Job: draw the inner ring of a robot joint's output bearing tight against the shoulder of the output flange, with about 3 kN.

The flange is aluminium and carries an M48 × 0.75 outside thread, from its output face (0 mm) back to 4.6 mm. The bearing's front face is at 5 mm. Its inner ring has a 50 mm bore with 0.5 mm edge chamfers, and may be touched up to 53.5 mm diameter. The outer ring begins at 58.2 mm and stands still, while flange and nut turn at up to 150 rpm. A fixed retainer with a 60.5 mm bore surrounds the nut from 1 to 5 mm.

The limb bolts against the flange at 0 mm, so nothing may stand out there. A fitter must be able to tighten it from the front with a simple socket.

Since the clamping face must be square to the thread, both are turned in one chucking from 6061 bar. The nut is then parted off, skimmed, drilled and anodised.

It runs from 1 to 5 mm, which puts 3.6 mm of thread, nearly five turns, in engagement. Only a land up to 53.5 mm touches the bearing: 3,000 N on the 205 mm² outside the bearing's chamfer is 15 MPa, easy for aluminium. Beyond that land the face steps back 0.4 mm, because the nut's 59.9 mm outside overlaps the stationary outer ring.

That outside is as large as it is to leave just 0.3 mm to the retainer, a close gap in front of the rollers. With the retainer around it, no spanner can grip the rim, so four 2.5 mm blind holes on a 54.5 mm circle take a pin socket.

CAD program (CadQuery, mm):

```python
"""Ring nut. Clamps the output bearing's inner ring all round, whatever its width, and runs closely in the retainer."""

import cadquery as cq

LEAD = 0.3  # lead-in chamfer of seats and spigots
INNER_LAND_D, OUTER_LAND_D = 53.5, 60.5  # the output bearing's shoulders, each on one ring only
RETAINER_T = 4
NUT_M = 48
NUT_RELIEF = 0.4
LABYRINTH = 0.3
NUT_HOLE_D, NUT_HOLE_N, NUT_HOLE_PCD, NUT_HOLE_DEPTH = 2.5, 4, 54.5, 2  # for a pin socket
Z_CLAMP = 1  # front face of retainer and nut
Z_BEARING = Z_CLAMP + RETAINER_T


def drilled(d, depth):
    """A blind hole with the drill's point, from z = 0 upward."""
    return (
        cq.Workplane("XZ")
        .polyline([(0, 0), (d / 2, 0), (d / 2, depth), (0, depth + 0.3 * d)])
        .close()
        .revolve(360, (0, 0), (0, 1))
        .val()
    )


NUT_D = OUTER_LAND_D - 2 * LABYRINTH
NUT = [
    (NUT_M / 2, Z_CLAMP),
    (NUT_D / 2, Z_CLAMP),
    (NUT_D / 2, Z_BEARING - NUT_RELIEF - LEAD),
    (NUT_D / 2 - LEAD, Z_BEARING - NUT_RELIEF),
    (INNER_LAND_D / 2, Z_BEARING - NUT_RELIEF),
    (INNER_LAND_D / 2, Z_BEARING),
    (NUT_M / 2 + 0.2, Z_BEARING),
    (NUT_M / 2, Z_BEARING - 0.2),
]

nut = cq.Workplane("XZ").polyline(NUT).close().revolve(360, (0, 0), (0, 1))

hole = drilled(NUT_HOLE_D, NUT_HOLE_DEPTH)
holes = (
    cq.Workplane("XY", origin=(0, 0, Z_CLAMP))
    .polarArray(NUT_HOLE_PCD / 2, 0, 360, NUT_HOLE_N)
    .eachpoint(lambda loc: hole.moved(loc), True)
)

result = nut.cut(holes)
```
